This plate closes the bottom of a buoy's keel drum, 573 mm in bore, and passes the mooring's pull to the hull. Angles are from one datum line through its centre. Four M16 studs come down through it, 162.6 mm out at 75, 165, 255 and 345°, and clamp it under a ballast disc 550 mm across. A mooring eye, 150 mm long and 19 mm thick, joins its underside at the centre, along the 46 to 226° line, and pulls with up to 6.4 kN. Two disc anodes, 110 mm across, hang from M8 screws 170 mm out at 120 and 300°. The drum stands in fresh water and must flood and drain through this plate, whose underside is also the lightning earth. Thirty are needed a year.

The plate has to carry a central pull out to four studs, so thickness comes first. Suppose only the two studs nearest the eye's line work: each end of the eye then gives 3,200 N at a 104 mm lever, as the stud lies 67 mm further along the line and 79 mm to its side. Over a strip 150 mm wide and 9.53 mm thick that is 146 MPa, under S235's 235 MPa.

S235 is laser-cut, welded into the drum and galvanised with it. The 572.8 mm disc leaves 0.2 mm all round for the weld. The stud holes are 18 mm.

Four half-round notches of 12 mm radius in the edge let water through. They reach in just to where the ballast disc begins, so it does not cover them. The underside stays bare zinc: paint would insulate the earth plate, which is about 0.25 m² less the anodes. The two M8 threads are masked during galvanising.

CAD program (CadQuery, mm):

```python
"""Keel floor. Its bare zinc underside, 0.25 m2, is the earth plate."""

from math import cos, radians, sin
import cadquery as cq


def sind(angle):
    return sin(radians(angle))


def cosd(angle):
    return cos(radians(angle))


def turned(x, y, angle):
    return x * cosd(angle) - y * sind(angle), x * sind(angle) + y * cosd(angle)


SHELL = 3.42
THICK_PLATE = 9.53
WELD_GAP = 0.2
CLEAR = {3: 3.2, 4: 4.5, 5: 5.5, 6: 6.6, 8: 9, 16: 18}
LOBES = (-90, 30, 150)
KEEL_R = 290
LEG_ANGLES = (30, 120, 210, 300)
ANODES = [turned(170, 0, angle) for angle in LEG_ANGLES[1::2]]
RACK_ANGLE = LOBES[1]
RACK_RODS = [(x, y) for x in (-115, 115) for y in (-115, 115)]
KEEL_STUDS = [turned(x, y, RACK_ANGLE) for x, y in RACK_RODS]  # M16, in a square about the centre

radius = KEEL_R - SHELL - WELD_GAP

result = (
    cq.Workplane("XY")
    .circle(radius)
    .extrude(THICK_PLATE)
    .pushPoints(KEEL_STUDS)
    .circle(CLEAR[16] / 2)
    .cutThruAll()
    .polarArray(radius, 75, 360, 4)  # the drum floods and drains here
    .circle(12)
    .cutThruAll()
    .pushPoints(ANODES)
    .circle(8 / 2)
    .cutThruAll()
)
```
